Close the open front of a toy robot's hollow left arm. Coordinates are (outward from the shoulder flat, up from the shoulder axis), in mm.

The arm's outline runs through (0, 5.5), (-1.7, 12.5), (5.7, 19.9), (11.3, -6), (9.5, -20.8), (10.8, -36.1), (-1.6, -44.7), (-4.6, -37.4), (-9.5, -30.5) and (0, -5.5). The shoulder flat and the top slant are straight, the rest arcs. Corners are rounded 1.5 at the top, 6 at the wrist and 2.5 on the hand.

The opening lies 1 mm inside this outline. At 1.85 mm depth it has a ledge 1 mm wide all round. Level with the ledge, at (2.5, -32), stands a boss 4.64 mm across with a 2.64 mm hole.

A magnet lies inside, in a pocket with a welded cap of its own. The closure is the outer barrier round it, so it must be permanent, tight to a damp cloth and safe from fingernails and drops. 100,000 a year.

A flat plate sunk into the rim leaves no edge to lever on. I mould it in ABS, 1.6 mm thick, with 0.12 mm of play inside the opening. With its 0.25 mm weld bead it fills the 1.85 mm depth; once the bead has melted, the plate lies 0.25 mm below the rim.

The bead follows the whole outline in one unbroken loop and lands on the ledge, where the plate overlaps it by 0.88 mm. That single loop seals the arm. It is also the outer of two barriers round the magnet: should it ever crack, the cap welded over the magnet's pocket still stands in the way.

A pin 2.4 mm across and 3 mm long enters the boss with 0.12 mm of play a side and a chamfered tip, to locate the plate at the hand. A small ring bead round it welds the plate to the boss as well, which supports the widest part of the plate. The outer edge is rounded by 0.3 mm, so the seam shows as a fine line.

The model, in build123d:

```python
"""Left arm lid. Mirrored from the right one, so outward is -X; up is +Y. Its outer face is at z = 0, and +Z points into the arm."""

import functools
import math
from typing import NamedTuple
from build123d import *

WALL = 1.6
RIB = 1.0
INSIDE_R = 0.8
DRAFT = 1  # degrees
FINE_DRAFT = 0.6  # on ribs, and on the polished sides of the flat blocks
PLAY = 0.12  # a side, in step joints and round plugs
BEAD_W, BEAD_TIP, BEAD_H = 0.5, 0.1, 0.25  # energy director: welding melts it flat, and the seam closes by its height
BEAD_SLOPE = math.degrees(math.atan((BEAD_W - BEAD_TIP) / 2 / BEAD_H))
PIN_D, PIN_L = 2.4, 3  # locating pins
LEAD_IN = 0.3
BOSS_D = PIN_D + 2 * (PLAY + RIB)
BALL_D = 6  # loose: it rolls over to suit the ball in the shoulder
CHAMBER_D = BALL_D + 0.5
SEAT_R = 2.8
PLUG_H = 1.0
RIM = 1.0
TRAY_WALL = RIM + 1.0  # rim and ledge; the pockets begin behind it, so the ledge runs past them unbroken
SEAM_R = 0.3
LAND = 5.5  # half the flat round the socket
ARM_TOP_IN, ARM_TOP_OUT = (-1.7, 12.5), (5.7, 19.9)
ARM_BOW, WRIST, WRIST_R = (11.3, -6), (9.5, -20.8), 6
KNUCKLE, FINGER, PALM, THUMB = (10.8, -36.1), (-1.6, -44.7), (-4.6, -37.4), (-9.5, -30.5)
ARM_CORNER_R, HAND_CORNER_R = 1.5, 2.5
ARM_MAGNET_Z = 10.5  # behind the lid's face
ARM_PINS = [(2.5, -32)]
UP = (Align.CENTER, Align.CENTER, Align.MIN)


def tan(degrees):
    return math.tan(math.radians(degrees))


def nearest(shape, *points):
    """The corners of a sketch that lie nearest to these points."""
    return [shape.vertices().sort_by_distance(point)[0] for point in points]


def moved_in(outline, by):
    """An outline moved inward, drawn anew in true lines and arcs."""
    with BuildSketch() as inner:
        for face in offset(outline, -by, mode=Mode.PRIVATE).faces():
            with BuildLine():
                for edge in face.edges():
                    if edge.geom_type == GeomType.LINE:
                        Line(edge @ 0, edge @ 1)
                    else:
                        ThreePointArc(edge @ 0, edge @ 0.5, edge @ 1)
            make_face()
    return inner.sketch


def inset(outline, by, corner=INSIDE_R):
    """The same, with its corners kept round."""
    return moved_in(moved_in(outline, by + corner), -corner)


def drafted(sketch, start, end, angle):
    """A prism from height start to height end, that narrows by the draft angle on its way."""
    with BuildPart() as prism:
        extrude(Pos(Z=start) * sketch, abs(end - start), dir=(0, 0, 1))
        draft(prism.faces().filter_by(Plane.XY, reverse=True), Plane.XY.offset(start), angle)
        if end < start:
            mirror(about=Plane.XY.offset(start), mode=Mode.REPLACE)
    return prism.part


def ring_bead(radius, z):
    """An energy director that stands on a round seam."""
    with BuildPart() as bead:
        with BuildSketch(Plane.XZ):
            with Locations((radius, z)):
                Polygon((-BEAD_W / 2, 0), (BEAD_W / 2, 0), (BEAD_TIP / 2, BEAD_H), (-BEAD_TIP / 2, BEAD_H), align=None)
        revolve(axis=Axis.Z)
    return bead.part


def bead_along(line, z):
    """An energy director that stands along the edge of a face."""
    with BuildPart() as bead:
        add(drafted(inset(line, -BEAD_W / 2), z, z + BEAD_H, BEAD_SLOPE))
        add(drafted(inset(line, BEAD_TIP / 2), z + BEAD_H, z, BEAD_SLOPE), mode=Mode.SUBTRACT)
    return bead.part


def pin():
    """A locating pin with a lead-in."""
    with BuildPart() as peg:
        Cone(PIN_D / 2, PIN_D / 2 - PIN_L * tan(DRAFT), PIN_L, align=UP)
        chamfer(peg.edges().sort_by(Axis.Z)[-1], LEAD_IN)
    return peg.part


class Pocket(NamedTuple):
    """A magnet's room behind a tray's side wall. It opens toward the lid, and has a cap of its own."""
    deep: float
    wide: float
    front_r: float  # its corners at the wall
    back_r: float
    magnet_z: float
    across: bool = False  # its two walls run right across a slim block

    @property
    def mouth_z(self):
        return self.magnet_z - self.wide / 2 - PLUG_H


BALL_POCKET = Pocket(CHAMBER_D, CHAMBER_D, SEAT_R, 1.5, ARM_MAGNET_Z, across=True)


class Block(NamedTuple):
    """A flat block: its outline, its kind of pocket, the places on the outline (x inward) of its pockets and sockets, and its locating pins."""
    outline: Sketch
    pocket: Pocket
    places: list
    sockets: list
    pins: list
    side_draft: float = 0


def lid(block):
    """The plate that closes a tray. One bead runs all round it, outside the pockets, and a small one welds it to each boss."""
    with BuildPart() as plate:
        extrude(inset(block.outline, RIM + PLAY, SEAM_R + PLAY), WALL, dir=(0, 0, 1))
        fillet(plate.faces().sort_by(Axis.Z)[0].edges(), SEAM_R)
        add(bead_along(inset(block.outline, (RIM + PLAY + TRAY_WALL) / 2), WALL))
        with Locations([(x, y, WALL) for x, y in block.pins]):
            add([pin(), ring_bead((BOSS_D - RIB) / 2, 0)])
    return plate.part


@functools.cache
def arm_block():
    """A bowed bar that widens into a hand; its ball lies behind the socket at the shoulder."""
    with BuildSketch() as outline:
        with BuildLine():
            Line((0, LAND), (0, -LAND))
            TangentArc((0, -LAND), THUMB, tangent=(0, -1))
            ThreePointArc(THUMB, PALM, FINGER)
            ThreePointArc(FINGER, KNUCKLE, WRIST)
            ThreePointArc(WRIST, ARM_BOW, ARM_TOP_OUT)
            Line(ARM_TOP_OUT, ARM_TOP_IN)
            TangentArc((0, LAND), ARM_TOP_IN, tangent=(0, 1))
        make_face()
        fillet(nearest(outline, ARM_TOP_IN, ARM_TOP_OUT), ARM_CORNER_R)
        fillet(nearest(outline, THUMB, FINGER), HAND_CORNER_R)
        fillet(nearest(outline, WRIST), WRIST_R)
    return Block(outline.sketch, BALL_POCKET, [Location()], [Location()], ARM_PINS, FINE_DRAFT)


def make_right_arm_lid():
    return lid(arm_block())


result = mirror(make_right_arm_lid(), Plane.YZ)
```
